A 40 A breaker needs a coil that carries the full current and makes at least 750 ampere-turns at 280 A, with under 1 W of loss at 40 A. The datum is the coil's axis, y, at the start of the winding. Iron parts fill a window 5.7 (x) by 5 (z) through its middle. The case leaves z ±7.5. One end is welded to a contact tab whose face is at x = 2.75, y 13.5 to 17.7, z 3 to 6.4. The other is welded flat onto a terminal's top face at z = 5.5, around x = 14, y = −18; the straight way there runs at 45° from (5.25, −9). Build 2,000,000 a year.

280 A × 2.75 turns = 770 ampere-turns; 2.5 turns would give only 700. The odd quarter also brings the far end out at the side where the tab stands.

The winding is enamelled copper wire of 2.5, or 4.9 mm². About 132 mm of it has 0.46 mΩ at 20 °C, so it loses 0.74 W at 40 A when cold. At 90 °C that grows to 0.59 mΩ and 0.94 W, still under 1 W; the coil reaches the limit at about 110 °C. It is stiff enough to need no former.

The iron's window has a diagonal of 7.6, so the bore is 8. That makes the outside 13, with 1 to spare on each side of the case. A pitch of 3 leaves 0.5 between turns.

The far tail bends round a 4 mm radius and lies along the tab for its whole length. The near tail runs out at 45°, and its last 10 are flattened to 1 × 4.9. That keeps the copper section and gives the weld a flat face on the terminal.

CAD program (FreeCAD, mm):

```python
"""Coil. Wound about y; the near tail is flattened where it is welded to the terminal."""

import math

import FreeCAD as App
import Part
from FreeCAD import Vector


def polar(radius, angle):
    return Vector(radius * math.cos(math.radians(angle)), radius * math.sin(math.radians(angle)), 0)


COIL_WIRE = 2.5
COIL_R = 5.25
COIL_PITCH = 3
COIL_TURNS = 2.75
COIL_BEND = 4
TAIL_Z, TAIL_RUN, TAIL_L, TAIL_ANGLE, TAIL_FLAT, FAR_TAIL = 6, 9, 16, 45, 10, 5.5


def tangent_arc(start, end, tangent):
    """Arc from start to end that leaves start along the unit vector tangent."""
    length = (end - start).Length
    chord = (end - start) * (1 / length)
    middle = start + (tangent + chord) * (length / (2 * (1 + tangent.dot(chord))))
    return Part.Arc(start, middle, end).toShape()


def wire(path, start, heading, diameter):
    profile = Part.Wire(Part.makeCircle(diameter / 2, start, heading))
    return path.makePipeShell([profile], True, False)


def winding(points, heading):
    """Tangent arcs through the points of a helix."""
    arcs = []
    for start, end in zip(points, points[1:]):
        arc = tangent_arc(start, end, heading)
        heading = arc.tangentAt(arc.LastParameter)
        arcs.append(arc)
    return arcs


def rounded_rectangle(width, height, radius):
    x, y = width / 2 - radius, height / 2 - radius
    centres = [Vector(x, y, 0), Vector(-x, y, 0), Vector(-x, -y, 0), Vector(x, -y, 0)]
    corners = [
        Part.makeCircle(radius, centre, Vector(0, 0, 1), 90 * i, 90 * i + 90)
        for i, centre in enumerate(centres)
    ]
    sides = [
        Part.makeLine(a.Vertexes[-1].Point, b.Vertexes[0].Point)
        for a, b in zip(corners, corners[1:] + corners[:1])
    ]
    return Part.Wire([edge for pair in zip(corners, sides) for edge in pair])


knee, way = Vector(COIL_R, -TAIL_RUN, TAIL_Z), polar(1, TAIL_ANGLE - 90)
flat = knee + way * (TAIL_L - TAIL_FLAT)
neck = flat - way * (1.2 * COIL_WIRE)
up = Vector(0, 0, 1)
across = App.Rotation(up, way.cross(up), way, "ZXY")  # profile x up, normal along the tail
turns = [
    App.Rotation(Vector(0, 1, 0), a).multVec(Vector(COIL_R, COIL_PITCH * a / 360, 0))
    for a in range(0, int(360 * COIL_TURNS) + 1, 45)
]

# Near tail, with its two bends
setback = COIL_BEND * math.tan(math.radians(TAIL_ANGLE / 2))
knee_start, knee_end = knee + way * setback, knee + Vector(0, setback, 0)
drop_start, drop_end = Vector(COIL_R, -COIL_BEND, TAIL_Z), Vector(COIL_R, 0, TAIL_Z - COIL_BEND)
edges = [
    Part.makeLine(neck, knee_start),
    tangent_arc(knee_start, knee_end, way * -1),
    Part.makeLine(knee_end, drop_start),
    tangent_arc(drop_start, drop_end, Vector(0, 1, 0)),
    Part.makeLine(drop_end, turns[0]),
]
edges += winding(turns, Vector(0, 0, -1))

# Far tail
bend_end = turns[-1] + Vector(COIL_BEND, COIL_BEND, 0)
edges += [
    tangent_arc(turns[-1], bend_end, Vector(1, 0, 0)),
    Part.makeLine(bend_end, bend_end + Vector(0, FAR_TAIL, 0)),
]
coil = wire(Part.Wire(edges), neck, way * -1, COIL_WIRE)

# Flattened end
round_end = Part.Wire(Part.makeCircle(COIL_WIRE / 2))
round_end.Placement = App.Placement(neck, across)
blade = rounded_rectangle(0.4 * COIL_WIRE, 1.96 * COIL_WIRE, 0.2)
blade.Placement = App.Placement(flat, across)
transition = Part.makeLoft([round_end, blade], True)
tail = Part.Face(blade).extrude(way * TAIL_FLAT)

result = coil.fuse(transition).fuse(tail)
Part.show(result)
```
